A cast-iron gear case in a truck's drive unit needs its cover, 300 a year. The gears run in grease. The cover also holds one end of a shaft.

Datum: wheel axle; across / up, in mm.
- The case's rim is at least 11 mm wide. It is drawn round circles of radius 20 at ±45/-62, 87 at 0/0, 99 at 0/84 and 22 at ±50/237. The case's flat top is at 255, and nothing may stand above it.
- Shaft bearing: at 0/84, 35 mm outside, 11 mm wide. Its near face is level with the rim, so all of it stands in the cover. Its outer ring must slide and have 0.4 mm of end float. Peak load is 1.5 kN, sideways.
- Two 5 mm dowels stand 10 mm out of the rim, at ±88.5/42. Their spacing varies by 0.06 mm.

The unit can warm up by 40 K. The bearing must stay in line with its partner in the case.

All functions lie in one flat face, so I cut the cover from 16 mm aluminium plate, 6061-T6, by laser. A casting would need its own pattern for 300 pieces a year.

The thickness comes from the bearing. Its seat is 35.02 mm across and 11.4 mm deep, which lets the ring slide and gives the float. A 28 mm relief, 1 mm deeper, keeps the floor off the inner ring and leaves 3.6 mm of metal.

Aluminium outgrows iron. Over the 177 mm between the dowels that is 177 x 13.1 x 10⁻⁶ x 40 = 0.09 mm, plus 0.06 mm of scatter. Two round holes would bind. One dowel gets a round hole and the other a slot of 5.02 x 6 mm that points at the first. Hole, slot and seat are cut in one set-up.

Ten M5 screws hold the rim. The top ends at 254 mm, 1 mm below the case's top.

The model, in CadQuery:

```python
"""Gear cover. Its inner face is z = 0. The gears run in grease, so the cover is set on the case's rim in liquid sealant."""

from math import acos, atan2, cos, degrees, hypot, radians, sin
import cadquery as cq

SIDES = (1, -1)
CLEAR = {3: 3.4, 4: 4.5, 5: 5.5, 6: 6.6, 8: 9, 10: 11}  # ISO 273 medium clearance holes
SNUG = 0.02
SLOW_M = 2
WHEEL_TEETH = 70
LAY_PINION_TEETH = 14
FAST_M, LAY_TEETH, MOTOR_TEETH = 1.5, 110, 19
LAY_Y = SLOW_M * (WHEEL_TEETH + LAY_PINION_TEETH) / 2
MOTOR_Y = LAY_Y + FAST_M * (LAY_TEETH + MOTOR_TEETH) / 2
CASE_WALL = 11
CASE = [(0, 0, 87), (0, LAY_Y, 99), (50, 237, 22), (-50, 237, 22), (0, LAY_Y, 99)]
CASE_OUTSIDE = [(-45, -62, 20), (45, -62, 20), *CASE, CASE[0]]  # its flat bottom clears the floor by 23
CASE_DOWELS = [(s * 88.5, LAY_Y / 2) for s in SIDES]
CASE_DOWEL_D = 5
DOWEL_SLOT = (CASE_DOWEL_D + SNUG, 6, 11)  # width, length and depth of the cover's slot for the second dowel; it points at the first
COVER_T = 16
LAY_BEARING = (15, 35, 11)
LAY_FLOAT = 0.4  # end float of the lay shaft
LAY_RELIEF = 28


def turn(point, angle, about=(0, 0)):
    """A point turned by an angle about the origin, then moved to a place."""
    c, s = cos(radians(angle)), sin(radians(angle))
    return about[0] + point[0] * c - point[1] * s, about[1] + point[0] * s + point[1] * c


def both(half):
    """The right half of an outline, followed by its mirror image."""
    return [*half, *[(-x, *rest) for x, *rest in reversed(half)]]


def tangent(first, second):
    """Ends of the outer tangent from one circle (x, y, radius) to the next, going anticlockwise."""
    (x0, y0, r0), (x1, y1, r1) = first, second
    angle = degrees(atan2(y1 - y0, x1 - x0) - acos((r0 - r1) / hypot(x1 - x0, y1 - y0)))
    return turn((r0, 0), angle, (x0, y0)), turn((r1, 0), angle, (x1, y1))


def belt(*circles):
    """An outline drawn taut round circles (x, y, radius), listed anticlockwise."""
    runs = [tangent(a, b) for a, b in zip(circles, circles[1:] + circles[:1])]
    flat = cq.Workplane("XY").moveTo(*runs[0][0])
    for (_, b), (c, _) in zip(runs, runs[1:] + runs[:1]):
        flat = flat.lineTo(*b).tangentArcPoint(c, relative=False)
    return flat.close()


MID_WALL = [(x, y, r - CASE_WALL / 2) for x, y, r in CASE]
UPPER_FLANK = [sum(v) / 2 for v in zip(*tangent(MID_WALL[1], MID_WALL[2]))]
CASE_SCREWS = both([(51, -69), turn((MID_WALL[0][2], 0), -15), (MID_WALL[1][2], LAY_Y), tuple(UPPER_FLANK), (30, 243)])

slot_w, slot_l, slot_depth = DOWEL_SLOT
pocket_d = LAY_BEARING[1] + SNUG  # this outer ring slides
pocket_depth = LAY_BEARING[2] + LAY_FLOAT

cover = (
    belt(*[(x, y - 5 * (y > MOTOR_Y), r) for x, y, r in CASE_OUTSIDE])
    .pushPoints(CASE_DOWELS[:1])
    .circle(CASE_DOWEL_D / 2)
    .pushPoints(CASE_SCREWS)
    .circle(CLEAR[5] / 2)
    .extrude(COVER_T)
)
cover = cover.pushPoints(CASE_DOWELS[1:]).slot2D(slot_l, slot_w).cutBlind(slot_depth)

# The pocket's floor bears on the outer ring only.
cover = cover.pushPoints([(0, LAY_Y)]).circle(pocket_d / 2).cutBlind(pocket_depth)
cover = cover.pushPoints([(0, LAY_Y)]).circle(LAY_RELIEF / 2).cutBlind(pocket_depth + 1)

result = cover
```
